This sliding stop gives a pipette its two-stage stroke. Height 0 is the lower end of the cylinder it slides in. That bore is 15.8 mm at 0 and narrows 0.02 mm per mm upward; the cylinder is 18.4 mm outside.

A spring below, 14 mm outside and 12.2 mm inside, holds the stop up against the cylinder's end with 6 N. A 14 mm steel disc must land on it at +9.5. Pushed harder, it goes down 3 mm and stops on rib faces at −4.5, which lie between 14.9 and 17.4 mm diameter. The load there can reach 100 N.

Inside it carries a magnet holder, screwed up or down on the bench to set the pull: thread 8 × 0.75 mm up to +1.5, head 11.2 mm across above +3.4, and between them, on a 9 mm neck, a 9 × 1.5 mm O-ring that must be squeezed by a fifth. No lubricant. Quantity: 50,000 yearly.

Everything here slides dry or gets struck, which suits acetal, and it moulds in one piece with an unscrewing core for the thread.

The heights fix the flange. It rests at 0 and must meet the ribs at −4.5 after 3 mm, so it is 1.5 mm thick, and 17 mm across to reach both cylinder and ribs. Above it a sleeve 9.5 mm long runs in the bore with 0.1 mm a side, tapered like the bore; 6.5 mm is still inside at the bottom of the travel. Below it a short 11.7 mm spigot centres the spring.

The disc lands on the sleeve's rim, about 48 mm² of contact, or 2 MPa at 100 N. The 11.4 mm bore leaves 1.2 mm for the 1.5 mm O-ring, which is the fifth asked for. The thread is 4 mm long, just over five turns. Two flats on the flange, 16 mm apart, let the assembler hold the piece while setting the magnet.

The model, in CadQuery:

```python
"""Bottom stop; z is 0 at its underside, 3 mm below the cylinder's lower end."""

import cadquery as cq

PITCH = 0.8
TURNS = 10
STROKE = PITCH * TURNS
BODY_Z = 169
SEAT_H = 17.5
DECK_H = 39
CYLINDER_BORE = 15.8
SCREW_L = 46
SCREW_COLLAR_AT = 18.5
PLUG_IN = 14
HEX_FROM = 32
HEX_TO = 72.5
PULL_T = 2.5
STOP_L = 12.5
STOP_FLANGE = 1.5
STOP_BORE = 11.4
STOP_FLOOR = 4
HOLDER_D = 8
CYLINDER_Z = BODY_Z + SEAT_H
DECK_Z = CYLINDER_Z + DECK_H
SCREW_Z = DECK_Z + STROKE - SCREW_COLLAR_AT
PLUG_Z = SCREW_Z + SCREW_L - PLUG_IN
ROD_Z = PLUG_Z - HEX_TO
PULL_Z = ROD_Z + HEX_FROM - PULL_T
STOP_Z = PULL_Z - STROKE - STOP_L

r, bore, flange = CYLINDER_BORE / 2 - 0.1, STOP_BORE / 2, CYLINDER_Z - STOP_Z
part = (
    cq.Workplane("XZ")
    .polyline([
        (HOLDER_D / 2, 0), (5.8, 0), (5.85, flange - STOP_FLANGE), (8.5, flange - STOP_FLANGE), (8.5, flange), (r, flange), (r - 0.1, STOP_L),
        (bore + 0.1, STOP_L), (bore, 7), (bore, STOP_FLOOR), (HOLDER_D / 2, STOP_FLOOR),
    ])
    .close()
    .revolve(360, (0, 0), (0, 1))
)
flats = cq.Workplane("XY").box(18, 16, STOP_L, centered=(True, True, False))
part = part.intersect(flats)  # flats, to hold it while the magnet is set

result = part
```
